Design the part that holds a quadcopter's battery socket against the inside of its rear wall. Datum: the socket's centre on the wall's inner face, depth measured forward.

- Socket: flange 27 x 8.1 mm, 3 mm thick, lying on the wall. Its body, 15.7 x 8.1 mm with two chamfered corners, runs 14.8 mm deep, with solder pins behind.
- Fixing: two M2 screws from outside, 20.5 mm to each side, reach 4.4 mm past the inner face.
- Load: the plug is pushed home by hand at every battery change; take 50 N.
- Room: a floor lies 8.5 mm below the centre and a plate 14 mm above, with screw ends that hang down to 11 mm. From 8.9 mm deep, two posts leave only 13.4 mm to each side. A board starts 23 mm deep, its top 2.1 mm below the centre, and the 4.2 mm leads run straight on over it.
- Dry outdoor use, 40 a year.

The push on the plug drives the socket inward, so the carrier must back its flange and hand 25 N to each screw. I print it in PA12 powder, which makes the stepped pocket in one piece without tooling.

A pocket 27.6 x 8.7 mm and 3 mm deep traps the flange against the wall. Behind it a chamfered tunnel fits the socket's body with 0.3 mm of play a side, and can take it only one way round. The walls are 1.9 mm.

The outside steps with the room. The flange housing is 31.4 mm wide but only 6.5 mm deep, so it ends before the posts. Beyond that the sleeve is 20.1 mm wide, inside the 26.8 mm between them. It ends 15.1 mm deep, just past the socket's body, and leaves about 8 mm for the pins and leads. At 12.5 mm high it clears the floor by 2.2 mm. Ears 48 mm across hold M2 heat-set inserts in holes 5.2 mm deep.

The model, in FreeCAD:

```python
"""Socket carrier. z points aft from the rear wall, against which it traps the flange of the battery socket"""

import FreeCAD as App
import Part
from FreeCAD import Vector

SIDES = (-1, 1)
LEAD = 0.3  # lead-in chamfer
PRINT_PLAY = 0.3  # on each side of a printed lip or pocket
PLUG_SCREW_X = 20.5
XT60_W = 15.7
XT60_H = 8.1
XT60_L = 16
XT60_FLANGE = (27, 3)
XT60_PROUD = 1.2


def slab(w, h, z0, z1, r=0):
    """Rectangular pads, or pockets, from z0 to z1."""
    box = Part.makeBox(w, h, z1 - z0, Vector(-w / 2, -h / 2, z0))
    if not r:
        return box
    corners = [e for e in box.Edges if e.BoundBox.ZLength > (z1 - z0) / 2]
    return box.makeFillet(r, corners)


def insert_holes(thread, depth, at):
    """Holes for heat-set inserts, sunk into a plane."""
    r = (thread + 1) / 2
    holes = []
    for x, y in at:
        hole = Part.makeCylinder(r, depth - LEAD, Vector(x, y, -depth))
        lead = Part.makeCone(r, r + LEAD, LEAD, Vector(x, y, -LEAD))
        holes.append(hole.fuse(lead))
    return holes


def mirrored(points):
    return [(s * x, y) for x, y in points for s in SIDES]


def xt60_section(w, h):
    c = h / 4
    points = [
        Vector(-w / 2 + c, -h / 2, 0),
        Vector(w / 2, -h / 2, 0),
        Vector(w / 2, h / 2, 0),
        Vector(-w / 2 + c, h / 2, 0),
        Vector(-w / 2, h / 2 - c, 0),
        Vector(-w / 2, -h / 2 + c, 0),
    ]
    return Part.Face(Part.makePolygon(points + points[:1]))


depth = XT60_L - XT60_PROUD + PRINT_PLAY
part = slab(2 * PLUG_SCREW_X + 7, 7, -6.5, 0, r=3)
part = part.fuse(slab(XT60_FLANGE[0] + 4.4, XT60_H + 4.4, -6.5, 0, r=2)).removeSplitter()
part = part.fuse(slab(XT60_W + 4.4, XT60_H + 4.4, -depth, 0, r=2)).removeSplitter()
part = part.cut(slab(XT60_FLANGE[0] + 2 * PRINT_PLAY, XT60_H + 2 * PRINT_PLAY, -XT60_FLANGE[1], 0))
part = part.cut(xt60_section(XT60_W + 2 * PRINT_PLAY, XT60_H + 2 * PRINT_PLAY).extrude(Vector(0, 0, -depth)))
for hole in insert_holes(2, 5.2, mirrored([(PLUG_SCREW_X, 0)])):
    part = part.cut(hole)

result = part.removeSplitter()
Part.show(result)
```
